- Large gear of the spur stage that drives a robot's hollow waist reducer.
- Sits on the reducer's input sleeve: pilot 111.98, 8 high; seat face 152 across; six M8 threads on a circle of 132.
- Meshes with a 35-tooth pinion, module 2.5, 20°, 23 wide, its teeth 0.1 thin, at 200 centre distance. The pinion starts level with the seat face.
- A fixed tube of 90 passes through the middle.
- Room: 362 across, 26 high above the seat face.
- Peak torque 171 N m, both ways, at up to 860 rpm, in oil.
- The reducer behind it divides by 35.6; the arm reaches 2.4 m, and play there should stay below 0.2 mm.
- 1,000 a year.

The 200 mm centre distance and the 35-tooth pinion leave 125 teeth, so the pitch circle is 312.5 mm. The tooth force is 171 / 0.156 = 1,100 N. On a face 22 mm wide that is only 20 MPa before the tooth-form factor, so tempered 42CrMo4 is strong enough without a later quench that could warp the ring.

The blank is a flat disc, turned and drilled, then finish-hobbed from its bore and face. Those same surfaces locate it on the sleeve, so the teeth run true to the reducer. The 112 mm bore fits the pilot. Six counterbores, 9 mm deep, sink the M8 heads.

The teeth are 0.1 mm thin, like the pinion's. Their 0.2 mm of play becomes 0.2 / 156 / 35.6 x 2,400 = 0.09 mm at the end of the arm.

The part in CadQuery (millimetres):

```python
"""Centre gear. z counts up from the underside of the robot's base; the sleeve's seat face lies at 374."""

import math
import cadquery as cq

CLEAR = {3: 3.4, 4: 4.5, 5: 5.5, 6: 6.6, 8: 9, 10: 11, 12: 13.5, 16: 17.5}
COUNTERBORE = {4: 8, 6: 11, 8: 15, 10: 18, 12: 20, 16: 26}  # DIN 974


def polar(r, angle, at=(0, 0)):
    return (at[0] + r * math.cos(math.radians(angle)), at[1] + r * math.sin(math.radians(angle)))


def circle_of(d, count, first=0, at=(0, 0)):
    return [polar(d / 2, first + 360 * k / count, at) for k in range(count)]


def gear_outline(plane, module, teeth, backlash):
    """Involute teeth of 20 degrees, the first on +X."""
    pitch, pressure = module * teeth / 2, math.radians(20)
    base, root, tip = pitch * math.cos(pressure), pitch - 1.25 * module, pitch + module

    def flank(r, tooth, side):
        roll = math.acos(min(base / r, 1))
        half = (math.pi * module / 2 - backlash) / (2 * pitch) + math.tan(pressure) - pressure - math.tan(roll) + roll
        return polar(r, 360 * tooth / teeth + side * math.degrees(half))

    outline = plane.moveTo(*flank(root, 0, -1))
    for k in range(teeth):
        if k > 0:
            outline = outline.lineTo(*flank(root, k, -1))
        outline = (
            outline.threePointArc(flank(pitch, k, -1), flank(tip, k, -1))
            .lineTo(*flank(tip, k, 1))
            .threePointArc(flank(pitch, k, 1), flank(root, k, 1))
        )
    return outline.close()


BORE = 112
CHAMFER = 0.5
GEAR_SCREWS = circle_of(132, 6)
MODULE = 2.5
GEAR_TEETH = 125
BACKLASH = 0.1
GEAR_Z = (374, 396)

gear = (
    gear_outline(cq.Workplane("XY", origin=(0, 0, GEAR_Z[0])), MODULE, GEAR_TEETH, BACKLASH)
    .moveTo(0, 0)
    .circle(BORE / 2)
    .extrude(GEAR_Z[1] - GEAR_Z[0])
)

# both rims of the bore
gear = gear.edges(cq.selectors.BoxSelector((-1, -1, GEAR_Z[0] - 1), (1, 1, GEAR_Z[1] + 1))).chamfer(CHAMFER)

# hub screws: clearance holes with counterbores for ISO 4762 screws
gear = (
    gear.faces(">Z")
    .workplane(origin=(0, 0, GEAR_Z[1]))
    .pushPoints(GEAR_SCREWS)
    .cboreHole(CLEAR[8], COUNTERBORE[8], 9)
)

result = gear
```
